Six rods pull a press plate down onto an electrolyzer stack, each with a steady 69 kN held by disc springs, so 300 are needed a year. With the underside of the base plate as datum, an 11.6 mm spring pack and a 34 mm high M42 nut sit below it; the base itself is 75 mm thick. The press plate lies from 546 to 621 mm, and above it come a 6 mm washer, 23.2 mm of springs and another M42 nut. The springs have 42.6 mm bores and are centred by the rod, and both plates have 45 mm holes. In service the rods hang from the upper nuts, and a hoist must be able to raise the press by 100 mm with the lower nuts still on. The floor is 195 mm below the datum and the bay's roof 1,055 mm above it, indoors.

The springs and nuts call for a 42 mm rod, which is strong enough by a wide margin. Its weakest section is the 36.4 mm root of the grooves where the threads run out: 69,000 N / 1,041 mm² is 66 MPa. The grooves' inner corners are rounded at 1.4 mm to keep the stress from peaking there.

The rod is turned from 42CrMo4 bar and blackened. It is 1,060 mm long, 25 times its diameter, so it has centre holes at both ends for the tailstock.

It reaches 160 mm below the base, which is 114 mm beyond the lower nut. Run down to the rod's end, that nut lets the press rise by those 114 mm, past the 100 asked for. The lower thread is 180 mm long to allow this, and ends 20 mm up inside the base. The upper thread is 510 mm long. Chamfers as deep as the thread, 2.8 mm, help the heavy nuts to start.

The model, in build123d:

```python
"""Press rod, upright as fitted. Its lower end is at z = 0, so the underside of the base plate is at z = 160."""

import math
from build123d import *

COARSE = {10: 1.5, 12: 1.75, 16: 2, 42: 4.5}
CENTRE_ANGLE = 60
ROD_D = 42
ROD_L = 1060
ROD_THREAD_HIGH = 510
ROD_THREAD_LOW = 180  # ends inside the base plate
ROD_THREAD_DEPTH = 2.8
ROD_CENTRE_D = 8


def point_depth(d, angle):
    return d / 2 / math.tan(math.radians(angle / 2))


def point(d, angle):
    """The cone that a pointed tool leaves, at the current places."""
    Cone(0, d / 2, point_depth(d, angle), align=(Align.CENTER, Align.CENTER, Align.MAX), mode=Mode.SUBTRACT)


def pin(d, length, lead, centre=0):
    """A round bar standing on z = 0, chamfered at both ends; centre is the mouth of its centre holes."""
    with BuildPart() as bar:
        with BuildSketch():
            Circle(d / 2)
        extrude(amount=length)
        chamfer(bar.edges().filter_by(GeomType.CIRCLE), lead)
        if centre:
            with Locations(Plane.XY.offset(length), -Plane.XY):
                point(centre, CENTRE_ANGLE)
    return bar.part


with BuildPart() as rod:
    add(pin(ROD_D, ROD_L, ROD_THREAD_DEPTH, ROD_CENTRE_D))
    with BuildSketch(Plane.XZ):  # the grooves that the threads run out into
        with Locations((ROD_D / 2, ROD_THREAD_LOW), (ROD_D / 2, ROD_L - ROD_THREAD_HIGH - COARSE[ROD_D])):
            Rectangle(ROD_THREAD_DEPTH, COARSE[ROD_D], align=(Align.MAX, Align.MIN))
        fillet(vertices().group_by(Axis.X)[0], ROD_THREAD_DEPTH / 2)
    revolve(axis=Axis.Z, mode=Mode.SUBTRACT)

result = rod.part
```
